- Carries one corner of a wire shelf in a freezer. Staff move it by hand to change the shelf's height.
- It hangs on a slotted steel post of 0.8 mm sheet. The slots are 14 mm high and 3 mm wide, at 40 mm pitch, with at least 9 mm free behind the sheet.
- The shelf's edge is an 8 mm round rod whose centre stands 18 mm out from the post's face. It must not slide off when a pan is pulled.
- A shelf holds 27 kg and weighs 2.5 kg itself. On four slightly uneven clips it may rest on two, so allow 145 N on each.
- Used at -20 °C, next to food, with gloves on; washed now and then.
- 72,000 a year, 24 in each cabinet.

72,000 a year of a small flat shape is work for a blanking tool: one stroke, one clip, no bends. The metal is 1.5 mm 304 stainless, which slips easily into a 3 mm slot.

The hook is 12 mm high, so it passes the 14 mm slot and then drops 6 mm behind the sheet. A heel 14 to 22 mm below the seat bears on the post's front. Hook and heel share the tilting moment: 145 x 18 = 2,600 Nmm over about 15 mm, or 174 N each. The 6 mm high neck then sees about 160 MPa, below the 210 that 304 yields at.

The rod lies in a notch 9 mm wide and 6 mm deep, so a pulled pan can't drag the shelf off. Corners are rounded to 0.8 mm for the tool and for fingers. That would be wrong for one of them: the inner corner between neck and hook, where the slot's square lower edge has to sit. The two would overlap by 0.3 mm, so the clip would stop up to 0.8 mm high and rock on the sheet's back edge. Even a radius of 0.2 mm would hold it up to 0.2 mm high. So this corner has a round relief of 0.4 mm radius, sunk into the hook alone, and the neck sits on the sheet's full 0.8 mm. The hook is still 3.8 mm deep there and sees 174 x 2.6 = 450 Nmm, or about 125 MPa, less than the neck.

The model, in CadQuery:

```python
"""Shelf clip."""

import cadquery as cq

SKIN = 0.8
MEDIUM = 1.5
CLIP_REACH = 18
RELIEF_R = 0.4  # makes room for the slot's square edge between neck and hook
CLIP = [(-SKIN, 0), (1.2, 0), (1.2, -12), (0, -14), (0, -22), (4, -22), (27, -3), (27, 6),
        (CLIP_REACH + 4.5, 6), (CLIP_REACH + 4.5, 0), (CLIP_REACH - 4.5, 0), (CLIP_REACH - 4.5, 6), (-5, 6),
        (-5, -6), (-SKIN, -6), (-SKIN, -2 * RELIEF_R)]
CLIP_R = 0.8
RELIEF_ENDS = cq.selectors.BoxSelector((-SKIN - RELIEF_R, -3 * RELIEF_R, 0), (-SKIN + RELIEF_R, RELIEF_R, MEDIUM))

clip = (
    cq.Workplane("XY")
    .polyline(CLIP)
    .threePointArc((-SKIN - RELIEF_R, -RELIEF_R), CLIP[0])
    .close()
    .extrude(MEDIUM)
    .edges(cq.StringSyntaxSelector("|Z") - RELIEF_ENDS)
    .fillet(CLIP_R)
)

result = clip
```
